Two 12 x 32 x 10 mm angular-contact bearings fix a ball screw in an aluminium housing. Something must keep their outer rings against the shoulder. Depths are from the housing's rear face.

- Housing: 32 mm bore, 26 mm deep, in a round boss 42 mm across; the bearings fill the inner 20 mm.
- Outer ring: bears from 28 to 31.4 mm across; inside that lie the seals, 0.3 mm deeper, which may not be touched.
- A hexagon lock nut, 19 mm across flats, turns with the screw at 2,100 rpm and reaches 2 mm into the housing.
- A belt plate fits closely round the boss; a pulley turns 5.5 mm behind the boss.
- Thrust up to 370 N either way.
- Fitted and removed from the rear. 400 a year.

Only 6 mm of depth is left behind the bearings, and the 5 mm wall round the bore is too thin for screws beside it. So the retainer is itself a screw: a ring 6 mm long, flush with the housing, with 5 mm of M36 x 1.5 thread. The boss keeps 3 mm of wall outside the thread.

The housing is tapped 5.5 mm deep, and the thread's core hole, 34.5 mm across, runs on to 8.5 mm; the 32 mm bore starts there. A nose 1 mm long steps down to 31.6 mm, ends in that wider hole, 6 mm deep, and presses on the outer ring only. It bears from 28 to 31 mm across, about 139 mm², so 370 N gives 2.7 MPa.

The 25 mm bore lets the lock nut turn inside: its corners measure 21.9 mm, which leaves 1.5 mm all round. There is no room for a hexagon, so two 2.5 mm holes, 30 mm apart and 3 mm deep, take a pin spanner.

It is turned from C45 tube and blackened, a coat thin enough for the thread.

The part in build123d (millimetres):

```python
"""Bearing retainer."""

from build123d import *

def pair(x, y):
    return [(x, y), (-x, y)]


STROKE = 550
OVERTRAVEL = 2
LENGTH = STROKE + 317
TIP_OUT = 100  # from the front face to the end of the tip, rod fully in
FRONT_T = 24
BELT_PLATE_T = 10
BELT_COVER_GRIP, BELT_COVER_SCREW = 24, 5  # the screws' heads are the rearmost points
BASE_END = LENGTH - TIP_OUT - BELT_COVER_SCREW - BELT_COVER_GRIP - BELT_PLATE_T
SPIGOT_L = 15
BUMPER_L = 12
FRONT_BUMPER_IN = 7
REAR_BUMPER_IN = 4
CARRIAGE_L = 85
CARRIAGE_FRONT = FRONT_T + SPIGOT_L + BUMPER_L - FRONT_BUMPER_IN + OVERTRAVEL + STROKE
CARRIAGE_REAR = CARRIAGE_FRONT + CARRIAGE_L
NUT_FLANGE_T = 10
BEARING_D = 32
BEARING_W = 10
HOUSING_FRONT = CARRIAGE_REAR + NUT_FLANGE_T + OVERTRAVEL + BUMPER_L - REAR_BUMPER_IN
HOUSING_WALL = 6
HOUSING_BOSS = 5
SHOULDER_POS = HOUSING_FRONT + HOUSING_WALL
SEAT_DEPTH = BASE_END + HOUSING_BOSS - SHOULDER_POS
RETAINER_M = 36
RETAINER_NOSE = 1
RETAINER_PINS = pair(15, 0)
RETAINER_PIN_D = 2.5
RETAINER_L = SEAT_DEPTH - 2 * BEARING_W
RETAINER_BORE = 25
RETAINER_PROFILE = [(BEARING_D - 1, RETAINER_L), (BEARING_D - 0.4, RETAINER_L - 0.3), (BEARING_D - 0.4, RETAINER_L - RETAINER_NOSE),
                    (RETAINER_M - 2, RETAINER_L - RETAINER_NOSE), (RETAINER_M, RETAINER_L - RETAINER_NOSE - 1), (RETAINER_M, 0)]
DOWN = (Align.CENTER, Align.CENTER, Align.MAX)


def profile(points):
    """The sketch of a turned profile, ready to revolve about z."""
    with BuildSketch(Plane.XZ) as sketch:
        Polygon(*[(d / 2, z) for d, z in points], align=None)
    return sketch.sketch


def from_rear(z, spots):
    return Locations(*[Location((x, y, z), (180, 0, 0)) for x, y in spots])


def hole(d, depth, lead_in=0):
    Cylinder(d / 2, depth, align=DOWN, mode=Mode.SUBTRACT)
    if lead_in:
        Cone(d / 2, d / 2 + lead_in, lead_in, align=DOWN, mode=Mode.SUBTRACT)


with BuildPart() as retainer:
    revolve(profile([(RETAINER_BORE, RETAINER_L)] + RETAINER_PROFILE + [(RETAINER_BORE, 0)]), Axis.Z)
    with from_rear(0, RETAINER_PINS):  # for a pin spanner
        hole(RETAINER_PIN_D, RETAINER_L / 2)

result = retainer.part
```
